Once an air cylinder's speed is set, this nut locks the adjusting needle by hand, without tools. It runs on the needle's M3 x 0.35 thread and tightens down against a fixed brass cap, 4.6 mm across at its face. Taking that face as datum, the underside of the needle's 5.2 mm finger knob comes down to 3.1 mm when the needle is fully shut, and the nut must never keep the needle from shutting. A hexagon 8 mm across flats lies 1.1 mm below the datum. Each year 20,000 are used.

There is 3.1 mm between cap and knob at the tightest setting, so the nut is 2.4 mm high. The remaining 0.7 mm makes sure that the needle reaches its seat before the knob meets the nut.

At 8.6 mm across it stands 1.7 mm beyond the knob all round, which gives the fingers a larger radius than the knob has and lets them reach it from the side. The grip is a straight knurl of 28 ribs, 0.2 mm deep, already on the drawn brass bar; the nut is then turned, tapped and parted off.

Both ends have a countersink to start the fine thread and a 0.4 mm bevel outside. The nut is the same both ways up, so it can't be fitted wrongly.

CAD program (OpenSCAD, mm):

```openscad
/* Lock nut. */

$fn = 96;
eps = 0.01;

SMALL_EDGE = 0.2;
NEEDLE_THREAD = 3;
LOCK_D = 8.6;
LOCK_H = 2.4;
LOCK_EDGE = 0.4;
LOCK_RIBS = 28;
KNURL_DEPTH = 0.2;

// The solid revolved about z, from (diameter, z) corners.
module revolved(points) {
    rotate_extrude()
        polygon([for (p = points) [p[0] / 2, p[1]]]);
}

// A straight knurl's section.
module knurled(d, ribs) {
    polygon([
        for (k = [0 : 2 * ribs - 1])
            let (r = d / 2 - (k % 2) * KNURL_DEPTH, a = 180 * k / ribs)
                [r * cos(a), r * sin(a)]
    ]);
}

module chamfered(d, height, edge) {
    revolved([
        [0, 0],
        [d - 2 * edge, 0],
        [d + 2 * edge, 2 * edge],
        [d + 2 * edge, height - 2 * edge],
        [d - 2 * edge, height],
        [0, height]
    ]);
}

// A through hole, countersunk at 90 degrees from both ends.
module countersunk_hole(d, height, edge) {
    mouth = d + 2 * (edge + eps);
    revolved([
        [0, -eps],
        [mouth, -eps],
        [d, edge],
        [d, height - edge],
        [mouth, height + eps],
        [0, height + eps]
    ]);
}

difference() {
    intersection() {
        linear_extrude(LOCK_H)
            knurled(LOCK_D, LOCK_RIBS);
        chamfered(LOCK_D, LOCK_H, LOCK_EDGE);
    }
    countersunk_hole(NEEDLE_THREAD, LOCK_H, SMALL_EDGE);
}
```
